In a model steam engine, a crosshead 11.96 mm in diameter and 13 mm long slides up and down below the cylinder, and this part keeps it in line. Measure down from the lower cover's underside. The cover has an 11.96 mm spigot, 1.5 mm long; a platform lies from 1.5 to 3 mm, with a 16.4 mm hole. The crosshead's top travels from 3.5 to 21.5 mm. Its cross pin, 9.5 mm below that top, lies along the crankshaft, reaches 5.8 mm from the axis, and must be fitted with everything else in place. Eight M2 screws on a 25 mm circle, the first 22.5 degrees from the shaft's direction, clamp platform and cover together. The connecting rod pushes the crosshead sideways, square to the shaft, with 8.5 N. Visitors should see the crosshead move. Yearly need: 50, wet with oil and condensate.

A tube guides the crosshead all round and can be turned true to the cover's spigot, so I use a 12 mm bore for both. The tube is 16 mm outside and passes through the platform; a 31.5 mm flange, 1.5 mm thick, fills the gap between platform and cover.

The thrust acts square to the shaft, so the two sides facing along the shaft carry nothing and can be cut away. Two milled flats, 4.6 mm from the axis, open windows 27 mm high. They show the crosshead and let the pin and its nut in. The two ribs left are 9.2 mm wide and 2 mm thick. A closed ring, 4 mm high, ties them together at the bottom.

The tube ends 34.5 mm below the cover, level with the crosshead at its lowest. I turn it from brass bar, with tube, bore and the flange's underside in one chucking.

The part in FreeCAD (millimetres):

```python
"""Guide. Z = 0 is the flange's underside, 1.5 mm below the lower cover's underside; Z points up, and X along the crankshaft."""

import math

import FreeCAD as App
import Part
from FreeCAD import Vector

DRILL_GAP = 0.2
M2 = 2
M2_CLEAR = M2 + DRILL_GAP
EDGE = 0.3
GUIDE_D, GUIDE_L, GUIDE_FLANGE, GUIDE_RING, GUIDE_FLAT = 16, 33, 1.5, 4, 4.6
GUIDE_BORE, WINDOW_TOP = 12, 2
CYLINDER_D = 31.5
BOLT_R = 12.5
BOLTS = 8

windows = [
    Part.makeBox(
        GUIDE_D,
        GUIDE_D,
        GUIDE_L - GUIDE_RING - WINDOW_TOP,
        Vector(x, -GUIDE_D / 2, GUIDE_RING - GUIDE_L),
    )
    for x in (-GUIDE_FLAT - GUIDE_D, GUIDE_FLAT)
]

flange = Part.makeCylinder(CYLINDER_D / 2, GUIDE_FLANGE)
top = max(flange.Faces, key=lambda face: face.CenterOfMass.z)
flange = flange.makeChamfer(EDGE, top.Edges)

tube = Part.makeCylinder(GUIDE_D / 2, GUIDE_L, Vector(0, 0, -GUIDE_L))
bore = Part.makeCylinder(GUIDE_BORE / 2, GUIDE_L + GUIDE_FLANGE + 2, Vector(0, 0, -GUIDE_L - 1))

holes = []
for i in range(BOLTS):
    angle = math.radians(180 / BOLTS + i * 360 / BOLTS)
    position = Vector(BOLT_R * math.cos(angle), BOLT_R * math.sin(angle), -1)
    holes.append(Part.makeCylinder(M2_CLEAR / 2, GUIDE_FLANGE + 2, position))

guide = flange.fuse(tube).cut([bore] + windows + holes).removeSplitter()

result = guide
Part.show(result)
```
